The pillar of our laboratory stand is split in two, to keep each piece short in the lathe. This is the lower piece. Heights are from the top of the steel plate it stands on.

The plate is 8 mm thick with an M6 x 1 thread right through, and nothing may stick out beneath it. A plastic cover surrounds the pillar with an 8.2 mm hole between heights 5.5 and 12 mm. The upper piece is 8 mm in diameter and joins at height 198 mm with an M5 x 0.8 stud 8 mm long.

An arm with an 8.15 mm bore slides over both pieces and must pass the joint freely. Its clamp presses on the pillar with about 16 N. Take the arm's load as 3 N, 54 mm from the pillar's axis. Reagent splashes are wiped off. Yearly need: 1,500.

The arm needs a smooth, straight 8 mm rod that splashes won't rust, so this is turned from 303 stainless, which cuts freely.

The lower end is an M6 stud 8 mm long, flush with the plate's underside. A 1.5 mm relief behind the thread lets the shoulder seat flat. The relief is the weakest section, 4.6 mm across. The arm's moment is 3 N x 54 mm = 162 N·mm, and 162 / (π x 4.6³ / 32) = 17 MPa, which is low for this steel. Over 198 mm the rod leans 162 x 198² / (2 x 193,000 x 201) = 0.08 mm.

The top is tapped M5 to 9.5 mm deep in a hole drilled to 12 mm. That takes the whole 8 mm stud with room for the tap's point, and leaves 1.5 mm of wall round the thread. A 0.4 mm chamfer at the top keeps the arm's close bore from catching at the joint.

CAD program (OpenSCAD, mm):

```openscad
// Lower rod.

$fn = 96;
eps = 0.01;

WEIGHT = [124, 94, 8];
FOOT_H = 3;
WEIGHT_TOP = FOOT_H + WEIGHT[2];
ROD_D = 8;
ROD_JOINT = 209;
ROD_FOOT = [6, 1, WEIGHT[2]];  // thread, pitch, length
ROD_STUD = [5, 0.8, 8];

// A pin along z, d across, from start to end.
module peg(d, start, end) {
    translate([0, 0, start])
        cylinder(d = d, h = end - start);
}

// An outline of [r, z] turned about z.
module spun(outline) {
    rotate_extrude()
        polygon(concat(
            [[0, outline[0][1]]],
            outline,
            [[0, outline[len(outline) - 1][1]]]
        ));
}

// The outline of a threaded end under z = 0, with its chamfer and relief.
function stud(d, pitch, length) =
    let (root = d / 2 - 0.7 * pitch, relief = max(1.5 * pitch, 1.2))
    [
        [root, -length],
        [d / 2, 0.7 * pitch - length],
        [d / 2, -relief],
        [root, -relief],
        [root, 0]
    ];

function rod_outline(d, length, thread) = concat(
    stud(thread[0], thread[1], thread[2]),
    [[d / 2 - 0.2, 0], [d / 2, 0.2], [d / 2, length - 0.4], [d / 2 - 0.4, length]]
);

top = ROD_JOINT - WEIGHT_TOP;
LOWER_ROD = rod_outline(ROD_D, top, ROD_FOOT);
ROD_TAP = ROD_STUD[2] + 1.5;
ROD_DRILL = ROD_STUD[2] + 4;

difference() {
    spun(LOWER_ROD);
    peg(ROD_STUD[0], top - ROD_TAP, top + eps);
    peg(ROD_STUD[0] - ROD_STUD[1], top - ROD_DRILL, top + eps);
}
```
